Divide one coaxial oil umbilical between two coaxial hoses. In all three, oil at 210 bar goes out through the core and comes back round it in the jacket. Total flow is 57 l/min, shared equally.

The umbilical comes from below with an M33x2 coupling, hexagon 41 mm. The two hoses leave upward with M24x1.5 couplings, hexagons 32 mm. Every coupling has a 14 mm long thread and a core tube, 12 mm outside, that reaches 48 mm in from the face and carries an O-ring near its end. The jackets need bores of 31 and 22.5 mm round the tubes.

It hangs on a 6 mm upright plate by two M8 x 20 screws, level with each other and 60 mm apart, centred on the umbilical. The plate's lower edge is 12 mm below the screws' centres; under it the umbilical's hexagon may stand out past the block's back. Plugs for cross drillings are M14x1.5. Sea water; 6 a year.

At six a year a drilled block beats any casting. I take 6061-T6 flat bar, 50 x 100 x 110 mm, hard anodised.

The height follows from the tubes. They reach 48 mm in from each end, and a 12.5 mm cross drilling at mid-height, 55 mm, just clears them. It joins the three cores. The jacket bores stop at 32 mm, and below them 12 mm bores take the O-rings.

The return has its own drillings: one across the two outlet jackets, 10 mm off centre, and one from the top, 17 mm off centre and 87 mm deep, down to the inlet's jacket. That one leaves a 4.5 mm wall to the pressure drilling. It carries the full 57 l/min at 7.7 m/s, which I accept over so short a way.

Outlets 48 mm apart let the 32 mm hexagons turn. Two M8 threads, 16 mm deep, sit in the back below mid-height, clear of every oil way.

The part in FreeCAD (millimetres):

```python
"""Tether splitter."""

import FreeCAD as App
import Part
from FreeCAD import Vector

MANIFOLD, MANIFOLD_BACK, MANIFOLD_SCREWS = (50, 100, 110), 20, [(30, -20), (-30, -20)]
OUTLET_PITCH = 48
INLET_JACKET = 31
MANIFOLD_JACKET_L = 32
RETURN_WAY, RETURN_LINK = (10, 30), (17, 87)  # x and z of the drilling that joins the outlets' jackets; x and depth of that down to the inlet's
BRANCH_D = 12.5
JACKET_D = 22.5
CORE_D = 12
PITCH = {3: 0.5, 4: 0.7, 5: 0.8, 6: 1, 8: 1.25, 10: 1.5, 12: 1.75}
PORT_TAP = (14, 13)
SUPPLY_TAP = (24, 16)
INLET_TAP = (33, 16)
MANIFOLD_TAP = (8, 16)

# each place is a point on the surface and the direction of drilling
OUTLETS = [(Vector(0, s * OUTLET_PITCH / 2, MANIFOLD[2] / 2), Vector(0, 0, -1)) for s in (-1, 1)]
TETHER_PORT = (Vector(0, 0, -MANIFOLD[2] / 2), Vector(0, 0, 1))
MANIFOLD_ENDS = [(Vector(x, -MANIFOLD[1] / 2, z), Vector(0, 1, 0)) for x, z in ((0, 0), RETURN_WAY)]
MANIFOLD_ENDS += [(Vector(RETURN_LINK[0], 0, MANIFOLD[2] / 2), Vector(0, 0, -1))]
MANIFOLD_WAYS = [(BRANCH_D, (MANIFOLD[1] + OUTLET_PITCH) / 2)] * 2 + [(BRANCH_D, RETURN_LINK[1])]
MANIFOLD_HOLES = [(Vector(-MANIFOLD_BACK, y, z), Vector(1, 0, 0)) for y, z in MANIFOLD_SCREWS]


def holes(block, places, d, depth):
    for point, direction in places:
        block = block.cut(Part.makeCylinder(d / 2, depth, point, direction))
    return block


def tapped(block, places, d, depth):
    """Blind threads; the tap drill goes three pitches further."""
    pitch = PITCH[d]
    block = holes(block, places, d, depth)
    return holes(block, places, round(d - pitch + 0.01, 1), depth + 3 * pitch)


def drilled(block, places, d, depth):
    """Blind holes that end in the drill's point."""
    for point, direction in places:
        drill = Part.makeCylinder(d / 2, depth, point, direction)
        tip = Part.makeCone(d / 2, 0, 0.3 * d, point + direction * depth, direction)
        drill = drill.fuse(tip).removeSplitter()
        block = block.cut(drill.rotated(point, direction, 45))
    return block


def make_splitter():
    """The three cores meet in a drilling at half height; the three jackets are joined beside it."""
    block = Part.makeBox(*MANIFOLD, Vector(-MANIFOLD_BACK, -MANIFOLD[1] / 2, -MANIFOLD[2] / 2))
    for places, jacket, thread in ((OUTLETS, JACKET_D, SUPPLY_TAP), ([TETHER_PORT], INLET_JACKET, INLET_TAP)):
        block = holes(block, places, *thread)
        block = drilled(block, places, jacket, MANIFOLD_JACKET_L)
        block = drilled(block, places, CORE_D, MANIFOLD[2] / 2)
    for end, way in zip(MANIFOLD_ENDS, MANIFOLD_WAYS):
        block = drilled(block, [end], *way)
    block = holes(block, MANIFOLD_ENDS, *PORT_TAP)
    block = tapped(block, MANIFOLD_HOLES, *MANIFOLD_TAP)
    return block.removeSplitter()


result = make_splitter()
Part.show(result)
```
